Inside a robot arm, a bundle of fine PTFE-insulated wires up to 8 mm thick must be held fast beside a joint, so that it twists in the joint and not at its plugs. It crosses a 26 mm wide opening in a flat aluminium face, midway between two M3 threads that are 36 mm apart. We want a piece that spans the opening and lets a fitter fasten the bundle to its middle, on either side, with an ordinary cable tie. Allow for a pull of 20 N square to the face. The wires rub on it for years, and each arm has three such places, which makes 600 pieces a year.

A flat strip between the two screws is enough. It is laser-cut from 1.52 mm stainless 304, 8 mm wide with round ends, 44 mm long overall, with two 3.4 mm holes.

Two slots of 3 x 4 mm in the middle take the cable tie, which wraps the 4.5 mm web between them. The tie then cannot wander along the bar, and the bundle can lie on either face.

The slots are the weak section, with 4 mm of width left. A 20 N pull puts 10 N on each screw, so the moment at a slot's inner edge is 10 x 15.75 = 158 N mm. Divided by 4 x 1.52² / 6 = 1.54 mm³, that is about 102 MPa, half of what the steel bears before it yields.

Cut edges would chafe the insulation. The bars are tumbled and then coated with nylon powder.

The model, in build123d:

```python
"""Short tie bar."""

from build123d import *

BAR_WIDTH, BAR_T, LONG_BAR, SHORT_BAR = 8, 1.52, 52, 36  # tie bars, between their holes
SLOTS_ASIDE = -13


def tie_bar_outline(pitch):
    """A harness that crosses the bar is tied through its two slots."""
    with BuildSketch() as outline:
        SlotCenterToCenter(pitch, BAR_WIDTH)
        with GridLocations(pitch, 0, 2, 1):
            Circle(1.7, mode=Mode.SUBTRACT)
        with Locations((SLOTS_ASIDE * (pitch == LONG_BAR), 0)), GridLocations(7.5, 0, 2, 1):
            RectangleRounded(3, 4, 0.8, mode=Mode.SUBTRACT)
    return outline.sketch


with BuildPart() as bar:
    extrude(tie_bar_outline(SHORT_BAR), BAR_T)

result = bar.part
```
